A robot's flipper reducer hangs on an upright 6 mm steel plate that runs lengthwise in the hull. The gear teeth push up or down with 8.3 kN, 27 mm outboard of that plate, and so try to tilt it sideways with about 225 N m. We need a brace against this, two per robot, 120 a year.

Across the hull, from its centre plane, the upright's outer face is at 91.5 mm and the side wall's doubler at 196 mm. Heights are from the wheel axles: the floor is at -66, the doubler's top edge at -10, and the upright's top at about 47 where the brace stands. Weld beads already run along both floor corners. Lengthwise there is 20 mm of room before the path of a screwdriver. The hull is painted afterwards.

The tilt acts in one plane across the hull, so a flat plate standing in that plane is enough. It is laser cut from 3 mm S355 and welded to the upright, the floor and the doubler.

Against the upright it reaches to 38 mm above the axles, near the upright's top, where the tilt moves it most. That edge is 100 mm high. If the brace took all 225 N m there, it would see 225,000 / (3 x 100² / 6) = 45 MPa, so 3 mm leaves ample margin.

Toward the doubler less height is needed, since the floor weld takes load along the way. The top edge slopes down to -16 and so meets the doubler 6 mm below its top edge. Both bottom corners are cut off by 4 mm, to pass over the weld beads and let the plate sit flat.

The model, in OpenSCAD:

```openscad
// Gusset. Props the worm bracket against the gears' force. Its x runs across the hull.

$fn = 96;

WALL_Y = 205;
SIDE_T = 3;
INSIDE_Y = WALL_Y - SIDE_T;
TUB_LOW = -68;
TUB_T = 2;
FLOOR = TUB_LOW + TUB_T;
CROSS_H = 50;
CROSS_TOP = FLOOR + CROSS_H;
BRACKET_T = 6;
WORM_BRACKET_TOP = 72;
DOUBLER_T = 6;
DOUBLER_Y = INSIDE_Y - DOUBLER_T;
SPOT_FACE = 0.5;  // the seats of housings and reducers are bored and faced after welding, in one set-up
WELD_RELIEF = 4;  // corners that clear a bend or a bead
WORM_Y = 86;

near = WORM_Y - SPOT_FACE + BRACKET_T;
cut = WELD_RELIEF;
high = WORM_BRACKET_TOP - 34;

module gusset() {
    linear_extrude(height = SIDE_T)
        polygon([
            [near, FLOOR + cut],
            [near + cut, FLOOR],
            [DOUBLER_Y - cut, FLOOR],
            [DOUBLER_Y, FLOOR + cut],
            [DOUBLER_Y, CROSS_TOP],
            [near + 10, high],
            [near, high]
        ]);
}

gusset();
```
